- Moves one jaw of a large pipe chuck and holds it clamped. All places are distances from the chuck's axis, along the screw.
- Nut: M24 x 3, 67 mm long, anywhere between 7 and 367 mm. An opposed screw works on the far side of the axis.
- Thrust block: 375 to 400 mm, with a plain 20 mm bore. It takes the whole thrust, outward.
- Turned by hand with a 16 mm square socket key from outside, 150 N m at most. The faceplate's rim is at 450 mm, and nothing may stand beyond it.
- Thrust: 36 kN outward when clamped; when backed off, the screw must pull the jaw without leaving the block.
- Spatter and grinding dust. Quantity: 60 a year.

Clamping presses the screw outward against the block, so it needs a shoulder there. I turn a 32 mm collar from 367 to 375 mm; on the ring outside the 20 mm bore, 36 kN gives about 80 MPa. Backing off pulls the other way with little force, and a circlip in a 19 mm groove just beyond the block takes it.

The thread runs from 8 mm, clear of the opposed screw, to 361. A neck of 19.5 mm lets the tool run out before the collar. It is the weakest section in thrust: 36 kN on 299 mm2 is 120 MPa. With the nut right in, some 290 mm stand free, too short for a 24 mm screw to buckle.

The journal runs on to 423 mm, 27 inside the rim, and carries a 16 mm square, 16 long. At 150 N m the square sees about 180 MPa in shear, so I choose C45 and not mild steel. Turned and threaded between chuck and tailstock, square milled, blackened.

CAD program (CadQuery, mm):

```python
"""Jaw screw."""

import cadquery as cq

JAW_SCREW_D = 24
JAW_SCREW_FROM = 8
JAW_BLOCK = (25, 110)
JAW_BLOCK_R = 375
JAW_JOURNAL = 20
JAW_SQUARE = 16


def profile(points):
    """Half a section as (radius, z), to be revolved about z."""
    return cq.Workplane("XZ").polyline(points).close()


def stepped(steps, lead=0.5):
    """Half a shaft's section from (diameter, from, to), with a lead-in at each outer corner."""
    points = [(0, steps[0][1])]
    for k, (d, z0, z1) in enumerate(steps):
        before, after = (steps[j][0] if 0 <= j < len(steps) else 0 for j in (k - 1, k + 1))
        points += [(d / 2 - lead, z0), (d / 2, z0 + lead)] if d - before > 2.5 * lead else [(d / 2, z0)]
        points += [(d / 2, z1 - lead), (d / 2 - lead, z1)] if d - after > 2.5 * lead else [(d / 2, z1)]
    return profile(points + [(0, steps[-1][2])])


out, d = JAW_BLOCK_R + JAW_BLOCK[0] + 0.1, JAW_JOURNAL - 0.06
screw = stepped([
    (JAW_SCREW_D, JAW_SCREW_FROM, JAW_BLOCK_R - 14),
    (19.5, JAW_BLOCK_R - 14, JAW_BLOCK_R - 8),
    (32, JAW_BLOCK_R - 8, JAW_BLOCK_R),
    (d, JAW_BLOCK_R, out),
    (19, out, out + 1.3),
    (d, out + 1.3, out + 23),
]).revolve(360, (0, 0, 0), (0, 1, 0))

# square for the chuck key
square = (
    cq.Workplane("XY")
    .workplane(offset=out + 7)
    .rect(30, 30)
    .rect(JAW_SQUARE, JAW_SQUARE)
    .extrude(16)
)

result = screw.cut(square)
```
